Each phase of a 50 kW inverter has a choke with two of these coils in series, 18 turns each, carrying 84 A at 50 Hz with a 16 kHz ripple. A coil sits on a paper former of 26.6 × 54.2 mm with 3 mm corners, between end plates 58 mm apart; taken from the former's axis, its twin's axis is 52 mm to the side, the earthed back plate 46.6 mm in front and the floor of the earthed choke housing 41.4 mm behind; on the side away from the twin, the housing's wall is 28 mm off at the back plate and leans in to 25.7 mm at the floor. A copper link across the front joins the outer turns of both coils, the leads start at the inner turns, resin fills the gaps to within 3 mm of the back plate and takes the heat away, and 120,000 coils are needed a year.

For 84 A a round wire would be thick, stiff and wasteful of space. Copper foil of 54 × 0.5 mm, wound one turn to a layer, has 27 mm² and carries 84 / 27 = 3.1 A/mm².

Eighteen turns make 9 mm of copper, and the build of 10.5 mm leaves 1.5 mm for the film between them. The foil is 4 mm narrower than the 58 mm coil, so the film can stand 2 mm past each edge.

Wound full from end plate to end plate, the coil would give its inner turn no way out past the other seventeen. So a copper strip of 20 × 1 mm, which carries 84 / 20 = 4.2 A/mm², is soldered to the inner turn at the front and led out across the edges of the others at one end. There the film is cut back to the foil over a width of 24 mm, and 0.5 mm of aramid paper of that width on each side of the strip fills the 2 mm to the end plate. The strip's last 12 mm are turned over the coil's front, with the same paper beneath, and the lead is soldered to them.

The strip thickens the coil's front by 1 mm, for which there is room. The designer of the link is asked to set it 1 mm further forward; it is 3 mm thick, and the resin still covers it by 2 mm. The designer of the leads is asked to start them on the strips' ends, 2.5 mm further forward.

Outside, the coil measures 47.6 × 76.2 mm, or 77.7 mm over the strip's end. That leaves 4.4 mm to its twin, 8 mm to the back plate (6.5 mm from the strip's end), 3.8 mm to the housing's floor and, at the tightest, 2.3 mm to its side wall, filled with resin except for the last 3 mm before the plate. Foil of 0.6 mm would widen each coil by 3.6 mm and leave only 0.8 mm between the two and 0.5 mm to the side wall.

A turn is about 0.19 m long, so cold copper loses 84² × 0.0175 × 18 × 0.19 / 27 = 16 W. The ripple comes on top. At 16 kHz the foil is about as thick as copper's skin depth of 0.52 mm, and in eighteen layers that raises the coil's 0.0022 Ω some thirty times: 10 A of ripple would add 10² × 0.0022 × 30 = 7 W.

The model, in OpenSCAD:

```openscad
// Output coil. 18 turns of copper foil 54 x 0.5 with film between them; two in series make a choke of 170 microhenries.

$fn = 96;

FORMER = [26.6, 54.2];
FORMER_R = 3;
COIL_BUILD = 10.5;
COIL_L = 58;
FOIL = [54, 0.5];
STRIP = [20, 1];    // leads the inner turn out
STRIP_END = 12;     // turned over the front, for the lead
PAPER = [24, 0.5];  // aramid on each side of the strip, not drawn

COIL = [FORMER[0] + 2 * COIL_BUILD, FORMER[1] + 2 * COIL_BUILD, FORMER_R + COIL_BUILD];

module rounded_rectangle(width, height, radius) {
    offset(r = radius)
        square([width - 2 * radius, height - 2 * radius], center = true);
}

// A rounded frame by its outer sizes, and what thickens its front (+y).
module ring(width, height, radius, wall, front = 0) {
    difference() {
        translate([0, front / 2])
            rounded_rectangle(width, height + front, radius);
        rounded_rectangle(width - 2 * wall, height - 2 * wall, max(radius - wall, 1));
    }
}

// Along the inner turn, out across the edges of the others, and back over the front.
module strip() {
    root = FORMER[1] / 2 + FOIL[1];
    face = COIL[1] / 2 + STRIP[1] + PAPER[1];
    edge = -FOIL[0] / 2 - PAPER[1];
    rotate([90, 0, 90])
        linear_extrude(height = STRIP[0], center = true)
            polygon([
                [root, FOIL[0] / 2],
                [root, edge - STRIP[1]],
                [face + STRIP[1], edge - STRIP[1]],
                [face + STRIP[1], edge - STRIP[1] + STRIP_END],
                [face, edge - STRIP[1] + STRIP_END],
                [face, edge],
                [root + STRIP[1], edge],
                [root + STRIP[1], FOIL[0] / 2]
            ]);
}

union() {
    difference() {
        linear_extrude(height = COIL_L, center = true)
            ring(COIL[0], COIL[1], COIL[2], COIL_BUILD, STRIP[1]);
        // The film is cut back to the foil where the strip crosses.
        translate([-PAPER[0] / 2, 0, -COIL_L])
            cube([PAPER[0], COIL[1], COIL_L - FOIL[0] / 2]);
    }
    strip();
}
```
